- Six of these hold a cabinet's hood to its back tray, three on each side, and keep the seal between them squeezed.
- Datum: an M4 threaded insert in the tray's side wall. Distances run toward the hood.
- Tray: 2 mm wall, which ends at 19.3 mm. The insert stands 2 mm in behind it.
- Seal: fills the gap from 19.3 to 21.3 mm.
- Hood: 2 mm aluminium 5052 sheet from 21.3 mm on, its outside flush with the tray's. This part stays on the hood when the hood comes off.
- Load: a hood of about 4 kg, the seal's push, and knocks.
- Outdoors, where hands and sleeves pass.
- 30 a year.

Tray and hood are flush, so a flat strip can bridge the seal without a bend. I cut it by laser from 3 mm 5052, the same alloy as the hood, and weld it on.

The strip is 80 × 14 mm. Its hole sits 8 mm from one end. Past the seal, 72 - 21.3 = 50.7 mm lies on the hood, which gives a long weld on thin sheet. The six share about 40 N of weight, so strength does not set the size.

The 4.5 mm hole gives the M4 screw a little play for welding errors. Strap, wall and insert add up to 3 + 2 + 2 = 7 mm, so an 8 mm screw fills the thread. All six screws are driven from outside, and the hood then pulls straight off.

The corners have a 5 mm radius and the edges are tumbled, since people brush past.

The model, in CadQuery:

```python
"""Hood strap."""

import cadquery as cq

CLEAR = {3: 3.4, 4: 4.5, 5: 5.5, 6: 6.6, 8: 9, 10: 11}  # ISO 273 medium
BOX_LID = 3
STRAP_L = 80
STRAP_W = 14

strap = (
    cq.Workplane("XY")
    .box(STRAP_L, STRAP_W, BOX_LID, centered=(True, True, False))
    .translate((STRAP_L / 2 - 8, 0, 0))
    .edges("|Z")
    .fillet(5)
    .faces(">Z")
    .workplane(origin=(0, 0, BOX_LID))
    .hole(CLEAR[4])
)

result = strap
```
